A bevel gear sits on the end of the shaft that drives a milling head. Please design the washer that keeps it there.

The gear's small end is a flat face, 94 mm across; use it as datum. Its splined bore measures 46 mm between the splines and 52 mm across their slots. The shaft ends 3 mm below the face and has an M12 thread in its centre. One cap screw, tightened to 10 kN, pulls the washer, the gear and a bearing ring against the shaft's collar. The teeth push the gear towards that bearing, so no working thrust reaches the washer.

The washer can be up to 90 mm across before it comes near the mating gear. An upright shaft turns 39 mm in front of the datum, and the screw's 12 mm head must stay clear of it. Everything runs in oil. Quantity: 300 a year.

The washer has to bridge a hole. As the shaft stops 3 mm short of the gear's face, the screw's pull goes into the gear and not into the shaft's end.

At 62 mm across, it reaches 5 mm past the spline slots all round, so it rests on an unbroken ring of the gear's face. The 13.5 mm hole clears the M12 screw.

The thickness of 6 mm follows from bending. Half the clamp load, 5 kN, acts on an arm of about 11.5 mm. Across the middle, the section is 48.5 x 6 mm, so the stress is 57 500 / 291, about 200 MPa. C45 takes that without staying bent. At 3 mm it would be four times as much, and the washer would dish into the bore.

Washer and screw head together stand 18 mm out, which leaves 21 mm to the upright shaft. The part is turned from bar, with small chamfers on its two outer edges.

CAD program (CadQuery, mm):

```python
"""Bevel washer."""

import cadquery as cq

outer, bore, length = 62, 13.5, 6
edge = 0.3

result = (
    cq.Workplane("XY")
    .circle(outer / 2)
    .extrude(length)
    .faces("<Z or >Z")
    .edges()
    .chamfer(edge)
    .faces(">Z")
    .workplane()
    .hole(bore)
)
```
